Coolant reaches a band saw's moving frame through one hose and must be shared among three: left band guide, right band guide and chip brush. The part that divides it sits inside the frame's beam, on an upright side plate.
- Mounting: two M5 threads, level and 40 mm apart. Their midpoint is the origin.
- Hoses end on tails with G1/8 threads and a 6 mm bore.
- The left guide's hose leaves level, along the beam. The other two and the supply come from below.
- A 90 mm barrel stands upright in the beam, its axis 94 mm off the mounting face and 20 mm behind the origin. The left hose must pass it.
- Room: 80 mm forward, 74 mm rearward, 38 mm up.
- Water-based coolant at about 0.3 bar, pump rated 25 L/min.
- 300 pieces a year.

One drilled gallery with four threaded ports does the job, so the part is a 128 mm length sawn from 40 x 25 mm flat bar, in 6061 aluminium, then drilled and tapped. It needs no milling and no coating.

The gallery is 11 mm across. Its 95 mm² is more than the three outlet tails together, 3 x 28.3 = 85 mm², so it does not throttle the far outlets. It is drilled from one end and stops 6 mm short of the other. A G1/4 thread at its mouth takes a plug.

The left guide's port is in the broad face, 55 mm in front of the origin. The barrel's front is only 25 mm in front of it, so the hose runs past. Nearer the middle, the port would point straight at the barrel. The other three ports open downward.

The two 5.5 mm screw holes lie 17 mm above the gallery's axis, which leaves almost 9 mm of metal between hole and coolant.

The part in OpenSCAD (millimetres):

```openscad
// Distributor. The mounting face is x = 0, y points rearward and z up.
// The origin is level with the gallery's axis: 5 in front of the screws' midpoint and 17 below it.

$fn = 96;
eps = 0.01;

G18 = 9.73;
G18_PITCH = 0.907;
G14 = 13.16;
G14_PITCH = 1.337;
PORT_DEPTH = 13;
DISTRIBUTOR_T = 25;
DISTRIBUTOR_SCREWS = [[-15, 17], [25, 17]];  // y, z
DISTRIBUTOR_SCREW_D = 5.5;  // M5 clearance
DISTRIBUTOR_TAILS = [-50, -35, 10, 40];  // y of the ports: left guide, right guide, brush, supply
DISTRIBUTOR_YS = [-62, 66];
DISTRIBUTOR_ZS = [-15, 25];
DISTRIBUTOR_BORE = 11;

left = DISTRIBUTOR_TAILS[0];
down = [for (i = [1:3]) DISTRIBUTOR_TAILS[i]];
middle = -DISTRIBUTOR_T / 2;
end = DISTRIBUTOR_YS[1];

function core_drill(d, pitch) = round((d - pitch + 0.01) * 10) / 10;

// Blind thread going up from z = 0; the core drill goes three pitches further.
module tapped(d, depth, pitch) {
    translate([0, 0, -eps])
        cylinder(d = d, h = depth + eps);
    cylinder(d = core_drill(d, pitch), h = depth + 3 * pitch);
}

difference() {
    translate([-DISTRIBUTOR_T, DISTRIBUTOR_YS[0], DISTRIBUTOR_ZS[0]])
        cube([DISTRIBUTOR_T,
              DISTRIBUTOR_YS[1] - DISTRIBUTOR_YS[0],
              DISTRIBUTOR_ZS[1] - DISTRIBUTOR_ZS[0]]);

    // Lengthwise bore and its threaded port
    translate([middle, end + eps, 0])
        rotate([90, 0, 0])
            cylinder(d = DISTRIBUTOR_BORE, h = end - (left - 6) + eps);
    translate([middle, end, 0])
        rotate([90, 0, 0])
            tapped(G14, PORT_DEPTH, G14_PITCH);

    // Left guide
    translate([-DISTRIBUTOR_T, left, 0])
        rotate([0, 90, 0])
            tapped(G18, DISTRIBUTOR_T + middle, G18_PITCH);

    // Right guide, brush, supply
    for (y = down)
        translate([middle, y, DISTRIBUTOR_ZS[0]])
            tapped(G18, -DISTRIBUTOR_ZS[0], G18_PITCH);

    // Screw holes
    for (p = DISTRIBUTOR_SCREWS)
        translate([-DISTRIBUTOR_T - eps, p[0], p[1]])
            rotate([0, 90, 0])
                cylinder(d = DISTRIBUTOR_SCREW_D, h = DISTRIBUTOR_T + 2 * eps);
}
```
